A talking toy robot needs the back half of its body shell, 100,000 a year. It closes the neck and arm joints and holds the speaker and microphone. Datum: neck axis, heights from the floor, back is +y.

- Front half: seam at y = 0 with a tongue 1.5 high, 1.15 under the skin. Its screw bosses end at y = -14, at (±37, 56) and (±21, 103).
- Base deck at z = 36.4, with 2.3 mm screws from below at (±32.3, 28).
- Neck: 28.5 mm journal, z = 119.4 to 123.2, with a 26 x 1.5 O-ring for friction. Under it turns a 35 mm disc, 3 thick, with a 19 mm wide lug reaching 19 back; stop it at 25 degrees each way.
- Arm pegs: 14.4 mm, 11.5 long, from (±41, 0, 104), axes raised 12 degrees outward; each has a 12 x 1.5 O-ring for friction and a 19 mm cap at its inner end; a 5 mm lug 15.5 below stops at 30 degrees.
- Speaker: 36 mm, face at y = 43, z = 76; its clamp bears at y = 36, screws at x = ±23.
- Microphone sleeve: 8 x 4 mm, z = 104.5.
- Shoulder cover: lies in a 2.3 mm recess, down to z = 112; its 4.8 mm bosses end at y = 26.6, screws from inside at (±11, 115.4).
- Tugs of 30 N on head or hand.

The closing screws come from behind, and their bosses lie 14 mm beyond the seam. I carry four wells forward to meet them, each with a 1.5 mm floor, so ordinary 8 mm screws do the job.

The shell is moulded in ABS with 2.2 mm walls and a rebate for the tongue. It holds half of each neck and shoulder bore, with two cross walls behind each shoulder to share the tug.

At 25 degrees the corner of the neck's lug is 19 sin 25 + 9.5 cos 25 = 16.6 mm from the middle, so two 3 mm ribs stand with their faces there. They begin at y = 10, where the 35 mm disc turns clear of them.

A round seat centres the speaker behind seven slots, 1.8 mm high. The microphone's sleeve pushes into its own cup, with a 1.5 mm sound hole. The base screws enter from below, so their two holes need slides.

The part in CadQuery (millimetres):

```python
"""Torso rear."""

import math
import cadquery as cq

NECK_RANGE = 25
ARM_RANGE = 30
WALL = 2.2
THIN = 1.5
SEAT = 1.3  # under a screw's head, where the boss behind it is short
DRAFT = 0.6
PLAY = 0.15
LIP_H, LIP_IN = 1.5, 1.15  # tongue on a seam: its height, and how far it lies under the skin
PILOT_D = 1.84
CLEAR_D = 2.6
BOSS_D = 4.8
WELL_D = 5.2  # takes a screw's head or a boss
DECK_Z = 36.4
WAIST_SCREW = (32.3, 28)
WAIST_BLOCK = 2.6
EGG = ((44.4, 33), (46, 37), (48.3, 43.5), (50.2, 52), (51, 62), (51, 70), (50.2, 81), (47.6, 94), (42.6, 106), (36.5, 115.5), (32.2, 120.4), (26, 125.5), (21.5, 128.3))  # radius, height
FLANK = ((48.2, 30), (47.3, 55), (45.7, 76), (43.2, 93), (41, 104), (37.2, 119), (33.6, 131))  # the flat under each arm: x, height
TORSO_TOP = 125.5
BIB_FOOT = 12
YOKE_BOTTOM, YOKE_EDGE = 112, ((30.3, 121), (28.5, 131))
RECESS = 2.3  # how deep the torso lies under the yoke (shoulder cover)
YOKE_SCREW, YOKE_BOSS_Y = (11, 115.4), 26.6
TORSO_SCREWS, TORSO_SCREW_Y = ((37, 56), (21, 103)), -14
SPEAKER_D, SPEAKER_Z, SPEAKER_Y, SPEAKER_SCREW_X, GRILLE_PITCH, GRILLE_SLOT = 36, 76, 43, 23, 4, 1.8
CLAMP_DEPTH = 7
MIC_Z = 104.5
MIC_Y = 38.8
SLEEVE_D = 8
SHOULDER_X, SHOULDER_Z, SHOULDER_TILT = 41, 104, 12
PEG_D = 14.4
PEG_L = 11.5
BEARING_T = 3.4
BEARING_W = 19.6
ARM_LUG_D = 5
ARM_LUG_AT = 15.5
JOURNAL_D = 28.5
NECK_LUG = (19, 19)
NECK_STOP_T = 3
X, Y, Z = cq.Vector(1, 0, 0), cq.Vector(0, 1, 0), cq.Vector(0, 0, 1)
SIDES = (1, -1)


def sin(degrees):
    return math.sin(math.radians(degrees))


def cos(degrees):
    return math.cos(math.radians(degrees))


def tan(degrees):
    return math.tan(math.radians(degrees))


def pairs(*points):
    return [(side * x, z) for x, z in points for side in SIDES]


def post(at, way, d, length, draft=DRAFT):
    """A round boss or core pin: d across at its free end, growing with the draft toward its root."""
    return cq.Solid.makeCone(d / 2, d / 2 + length * tan(draft), length, cq.Vector(at), way)


def bore(at, way, d, length):
    return cq.Solid.makeCylinder(d / 2, length, cq.Vector(at), way)


def pilot(at, way, length, d=PILOT_D):
    """The cored hole for a thread-forming screw, narrowing from its mouth."""
    return post(at, way, d, length, -DRAFT)


def rib(at, way, across, wide, thick, length, draft=DRAFT):
    """A rib or block: wide by thick at its free end, growing with the draft toward its root."""
    grow, normal = length * tan(draft), across.cross(way)
    corner = cq.Vector(at) - across * (wide / 2) - normal * (thick / 2)
    wedge = cq.Solid.makeWedge(wide, length, thick, -grow, -grow, wide + grow, thick + grow)
    return wedge.moved(cq.Location(cq.Plane(corner, across, normal)))


def span(x0, x1, y0, y1, z0, z1):
    """A block between two limits on each axis."""
    return cq.Solid.makeBox(x1 - x0, y1 - y0, z1 - z0, cq.Vector(x0, y0, z0))


def group(shapes):
    """Several solids on one workplane, to be joined or cut together."""
    return cq.Workplane().newObject(list(shapes))


def within(skin, features):
    """Bosses and ribs, cut off where they would break through the skin."""
    return group(feature.intersect(skin.val()) for feature in features)


def set_in(points, inset):
    """Points of a rising curve (x, height), moved square to it toward the middle."""
    curve = cq.Edge.makeSpline([cq.Vector(x, 0, z) for x, z in points])
    moved = [curve.positionAt(k / 24) + curve.tangentAt(k / 24).cross(Y) * inset for k in range(25)]
    return [(p.x, p.z) for p in moved]


SHOULDER = cq.Location(cq.Plane((SHOULDER_X, 0, SHOULDER_Z), (0, 1, 0), (cos(SHOULDER_TILT), 0, sin(SHOULDER_TILT))))
NECK_SEAT = TORSO_TOP - RECESS


def level(top, bottom):
    """The room between two heights, closing in from the seam by the draft."""
    return rib((0, -1, (top + bottom) / 2), Y, X, 140, top - bottom + 2 * tan(DRAFT), 70, -DRAFT)


def egg(inset, top, bottom):
    """The rear half of the torso's egg, that far under its skin."""
    line = set_in(EGG, inset)
    return (
        cq.Workplane("XZ")
        .spline(line)
        .lineTo(0, line[-1][1])
        .lineTo(0, line[0][1])
        .close()
        .revolve(180, (0, 0, 0), (0, 1, 0))
        .intersect(level(top, bottom))
    )


def flanks(inset):
    """What the flats under the arms take off the egg; they lean in 1 degree from the seam."""
    line = set_in(FLANK, inset)
    outline = (
        cq.Workplane("XZ")
        .spline(line)
        .lineTo(line[-1][0] + 30, line[-1][1])
        .lineTo(line[0][0] + 30, line[0][1])
        .close()
        .val()
    )
    flank = cq.Solid.extrudeLinear(outline, [], cq.Vector(-tan(1), 1, 0) * 60)
    return group([flank, flank.mirror("YZ")])


def yoke_field(grow):
    """The outline of the yoke, drawn through the torso."""
    outlines = []
    for y, out in ((-1, grow), (60, grow + 61 * tan(DRAFT))):
        (x0, z0), (x1, z1) = [(x + out, z) for x, z in YOKE_EDGE]
        foot = YOKE_BOTTOM - out
        rise = cq.Vector(x1 - x0, z1 - z0, 0).normalized()
        reach = (0.7 * (x0 - BIB_FOOT), 0.7 * (z0 - foot))
        low_x = BIB_FOOT + reach[0]
        high_x, high_z = x0 - rise.x * reach[1], z0 - rise.y * reach[1]
        outlines.append(
            cq.Workplane("XZ", origin=(0, y, 0))
            .moveTo(-BIB_FOOT, foot)
            .lineTo(BIB_FOOT, foot)
            .bezier([(low_x, foot), (high_x, high_z), (x0, z0)], includeCurrent=True)
            .spline([(x1, z1)], includeCurrent=True)
            .lineTo(-x1, z1)
            .spline([(-x0, z0)], includeCurrent=True)
            .bezier([(-high_x, high_z), (-low_x, foot), (-BIB_FOOT, foot)], includeCurrent=True)
            .close()
            .val()
        )
    return cq.Workplane(obj=cq.Solid.makeLoft(outlines, True))


def torso_skin(inset=0.0, bottom=DECK_Z):
    """The rear half of the torso as a solid, that far under its surface, with the recess for the yoke."""
    under = egg(RECESS + inset, NECK_SEAT - inset * BEARING_T / WALL, DECK_Z + 1)
    recess = yoke_field(PLAY + inset).cut(under)
    return egg(inset, TORSO_TOP - inset, bottom).cut(flanks(inset)).cut(recess)


def torso_seam(inset, y0, y1):
    """The outline of the torso's seam below the shoulders, that far under the skin, from y0 to y1."""
    line = set_in(FLANK, inset)
    half = (
        cq.Workplane("XZ", origin=(0, y0, 0))
        .spline(line)
        .lineTo(0, line[-1][1])
        .lineTo(0, line[0][1])
        .close()
        .extrude(y0 - y1)
        .intersect(span(0, 60, -9, 9, TORSO_SCREWS[0][1] - 8, SHOULDER_Z - ARM_LUG_AT - ARM_LUG_D))
    )
    return half.union(half.mirror("YZ"))


def shoulder_bearings():
    """A box behind each shoulder: its two cross walls bear the peg at both ends."""
    middle, deep = cq.Vector(0, 0, -PEG_L / 2 - 0.2), PEG_L - 0.8
    room = rib(middle + Z * 0.2, X, Y, BEARING_W - 2 * THIN, deep - 2 * (BEARING_T - 0.6), 40, -DRAFT)
    box = rib(middle, X, Y, BEARING_W, deep, 40).cut(room).moved(SHOULDER)
    return [box, box.mirror("YZ")]


def split_bore(d, start, length):
    """A bore along z that the plane x = 0 splits; its edges there are eased, so that the shells close without nipping the O-ring."""
    r = d / 2
    ease = [(x, hand * y) for hand in SIDES for x, y in ((3 * hand, r - 1.1), (0, r + 0.4), (-3 * hand, r - 1.1))]
    plane = cq.Workplane("XY", origin=(0, 0, start))
    return plane.circle(r).extrude(length).union(cq.Workplane("XY", origin=(0, 0, start)).polyline(ease).close().extrude(length))


def torso_notches():
    """The bores of neck and shoulders, and the slots whose ends stop the arms: half of each in each shell."""
    end, side_room = ARM_LUG_AT * sin(ARM_RANGE) + ARM_LUG_D / 2 + 0.03, ARM_LUG_D / 2 + 0.4
    neck = split_bore(JOURNAL_D + 2 * PLAY, NECK_SEAT - 6, 60).rotate((0, 0, 0), (0, 0, 1), 90).val()
    shoulder = [
        split_bore(PEG_D + 2 * PLAY, -PEG_L - 1.5, 70).val().moved(SHOULDER),
        span(-end, end, -ARM_LUG_AT - side_room, side_room - ARM_LUG_AT * cos(ARM_RANGE), -6, 54).moved(SHOULDER),
    ]
    return group([neck, *shoulder, *(notch.mirror("YZ") for notch in shoulder)])


def waist_pilots():
    return [pilot((hand * WAIST_SCREW[0], WAIST_SCREW[1], DECK_Z - 20), Z, 26.8, PILOT_D + 40 * tan(DRAFT)) for hand in SIDES]


def waist_blocks():
    return [rib((hand * WAIST_SCREW[0], WAIST_SCREW[1] - WAIST_BLOCK, DECK_Z + 4), Y, X, BOSS_D, 8, 16) for hand in SIDES]


def yoke_cups(d, start):
    return [post((x, start, z), Y, d, 14) for x, z in pairs(YOKE_SCREW)]


def torso_wells(d, start):
    return [post((x, start, z), Y, d, 70) for x, z in pairs(*TORSO_SCREWS)]


def grille():
    slots = []
    for k in range(-3, 4):
        wide = 2 * math.sqrt((SPEAKER_D / 2 - 2.5) ** 2 - (abs(k) * GRILLE_PITCH + GRILLE_SLOT / 2) ** 2)
        outline = cq.Sketch().rect(wide, GRILLE_SLOT).vertices().fillet(0.8)
        slot = cq.Workplane("XZ", origin=(0, SPEAKER_Y + 1, SPEAKER_Z + k * GRILLE_PITCH)).placeSketch(outline).extrude(-9)
        slots.append(slot.val())
    return slots


inside = torso_skin(0.5)
stop_x = NECK_LUG[1] * sin(NECK_RANGE) + NECK_LUG[0] / 2 * cos(NECK_RANGE)

shell = torso_skin().cut(torso_skin(WALL, DECK_Z - 1))
shell = shell.cut(torso_seam(LIP_IN - PLAY, -1, LIP_H + 0.2))  # rebate

neck_stops = [rib((hand * (stop_x + NECK_STOP_T / 2 + 0.03), 10, NECK_SEAT - 4.5), Y, X, NECK_STOP_T, 7, 22) for hand in SIDES]
speaker_seat = post((0, SPEAKER_Y - THIN, SPEAKER_Z), Y, SPEAKER_D + 2.6, 12).cut(
    bore((0, SPEAKER_Y, SPEAKER_Z), -Y, SPEAKER_D + 2 * PLAY, 3),
    post((0, SPEAKER_Y + 11, SPEAKER_Z), -Y, SPEAKER_D - 3, 12),
)
clamp_bosses = [post((hand * SPEAKER_SCREW_X, SPEAKER_Y - CLAMP_DEPTH, SPEAKER_Z), Y, BOSS_D, 14) for hand in SIDES]
mic_seat = post((0, MIC_Y - 4.5, MIC_Z), Y, SLEEVE_D + 2.4, 12)
features = [
    *waist_blocks(),
    *shoulder_bearings(),
    *neck_stops,
    speaker_seat,
    *clamp_bosses,
    mic_seat,
    *yoke_cups(WELL_D + 2.6, YOKE_BOSS_Y - SEAT),
]
shell = shell.union(within(inside, features))
well_room = inside.union(span(-41, 41, TORSO_SCREW_Y - 1, 0, 45, 112))
shell = shell.union(within(well_room, torso_wells(WELL_D + 2.4, TORSO_SCREW_Y)))

shell = shell.cut(torso_notches())
shell = shell.cut(group([*torso_wells(WELL_D, TORSO_SCREW_Y + THIN), *yoke_cups(WELL_D, YOKE_BOSS_Y), *waist_pilots(), *grille()]))
shell = shell.cut(group(bore((x, TORSO_SCREW_Y - 1, z), Y, CLEAR_D, 4) for x, z in pairs(*TORSO_SCREWS)))
shell = shell.cut(group(bore((x, 20, z), Y, CLEAR_D, 12) for x, z in pairs(YOKE_SCREW)))
shell = shell.cut(group(pilot((hand * SPEAKER_SCREW_X, SPEAKER_Y - CLAMP_DEPTH, SPEAKER_Z), Y, 7.2) for hand in SIDES))
shell = shell.cut(group([post((0, MIC_Y, MIC_Z), -Y, SLEEVE_D - 0.3, 6, 0.5), bore((0, MIC_Y - 1, MIC_Z), Y, 1.5, 10)]))

result = shell
```
